Design the outer skin of a passenger aircraft's tail door. Measure from the ground, the centreline and the rear face of the door's frame.

The frame is 2 mm sheet of aluminium 5052. It is upright up to 889 mm and leans 11° to the rear above that. Its outline is a rounded oval from 217 to about 1,585 mm high and about 1,040 mm across at its widest. The skin closes the frame from behind and is joined to it all round, two or three millimetres inside that outline.

A grip pocket, 45.2 × 129.2 mm outside with its corners rounded to 9.6 mm, passes through the skin fore and aft. Its centre is 423 mm right of the centreline and 897 mm up.

People push and lean on the door, and the wind reaches 90 km/h. The skin may bulge up to 250 mm behind the frame. Two a year.

A flat sheet of this size would drum and dent under a hand, so the door gets its stiffness from a double crown: 790 mm radius in plan and 1,920 mm from the side. It stands about 190 mm behind the frame, within the 250 allowed. With that shape 0.8 mm of aluminium 5052-H32 will do, and it welds to a frame of the same alloy.

Two a year call for soft dies rather than steel ones. The crown has no sharp corners or reversed curves, which suits them. The edge follows the frame, upright below and leaning above, so the skin meets it all round.

The grip's opening is 46 × 130 mm with 10 mm corners. It leaves 0.4 mm round the pocket, which adhesive can fill. At that place the skin slopes about 32° to a punch that comes from straight behind; further out it would be steeper.

The model, in FreeCAD:

```python
"""Door skin. X runs forward, Y left from the centreline and Z up from the ground.

The upright rear face of the door's frame lies at x = 202. That is DOOR_BACK, 15 mm, behind the front face of the tail frame: the cabin's own frame, on which the door shuts.
"""

import FreeCAD as App
import Part
from FreeCAD import Vector

SKIN = 0.8
TAIL_X, TAIL_FOLD_Z, TAIL_RISE, TAIL_LEANS = 217, 890, 760, (11, 37)  # the tail face is upright to the fold, then leans back twice
DOOR_APEX, DOOR_PLAN_R, DOOR_SIDE_R = (0, 1078), 790, 1920
DOOR_GAP = 11
FRAME_T = 2
DOOR_BACK = 2 * FRAME_T + DOOR_GAP
GRIP_AT, GRIP_SIZE = (-423, 897), (46, 130)


def across(points, half=900):
    """A side-view outline of (x, z) points, drawn right across the cabin."""
    outline = [Vector(x, -half, z) for x, z in points]
    return Part.Face(Part.makePolygon(outline + outline[:1])).extrude(Vector(0, 2 * half, 0))


def shifted(line, by):
    """A line of (x, z) points, moved to its left by the same distance all along."""
    points = [Vector(x, z, 0) for x, z in line]
    steps = [(b - a).normalize() for a, b in zip(points, points[1:])]
    normals = [Vector(-s.y, s.x, 0) for s in steps]
    mitres = [(m + n) * (1 / (1 + m.dot(n))) for m, n in zip(normals[:1] + normals, normals + normals[-1:])]
    moved = [p + m * by for p, m in zip(points, mitres)]
    return [(p.x, p.y) for p in moved]


def tail_line(back=0):
    """The tail frame's front face from the side, or a line so far behind it."""
    axis = Vector(0, 0, 1)
    fold = Vector(TAIL_X, TAIL_FOLD_Z, 0)
    brow = fold + App.Rotation(axis, TAIL_LEANS[0]).multVec(Vector(0, TAIL_RISE, 0))
    peak = brow + App.Rotation(axis, TAIL_LEANS[1]).multVec(Vector(0, 330, 0))
    return shifted([(TAIL_X, -100), *((p.x, p.y) for p in (fold, brow, peak))], back)


def behind(line):
    return across([*line, (-500, line[-1][1]), (-500, line[0][1])])


def door_body(inset=0):
    """The door's crown: its plan arc swung along its side arc."""
    x, z = DOOR_APEX
    sections = []
    for lean in range(-36, 37, 12):
        arc = Part.makeCircle(DOOR_PLAN_R - inset, Vector(DOOR_PLAN_R - DOOR_SIDE_R, 0, 0), Vector(0, 0, 1), 125, 235)
        chord = Part.makeLine(arc.Vertexes[-1].Point, arc.Vertexes[0].Point)
        section = Part.Wire([arc, chord])
        section.Placement = App.Placement(Vector(x + DOOR_SIDE_R, 0, z), App.Rotation(Vector(0, 1, 0), lean))
        sections.append(section)
    return Part.makeLoft(sections, True, False, False, 8)


door = door_body().common(behind(tail_line(DOOR_BACK)))
door = door.cut(door_body(SKIN))

grip = Part.makeBox(TAIL_X, *GRIP_SIZE, Vector(0, GRIP_AT[0] - GRIP_SIZE[0] / 2, GRIP_AT[1] - GRIP_SIZE[1] / 2))
grip = grip.makeFillet(10, [e for e in grip.Edges if abs(e.Length - TAIL_X) < 1e-6])
door = door.cut(grip)

result = door
Part.show(result)
```
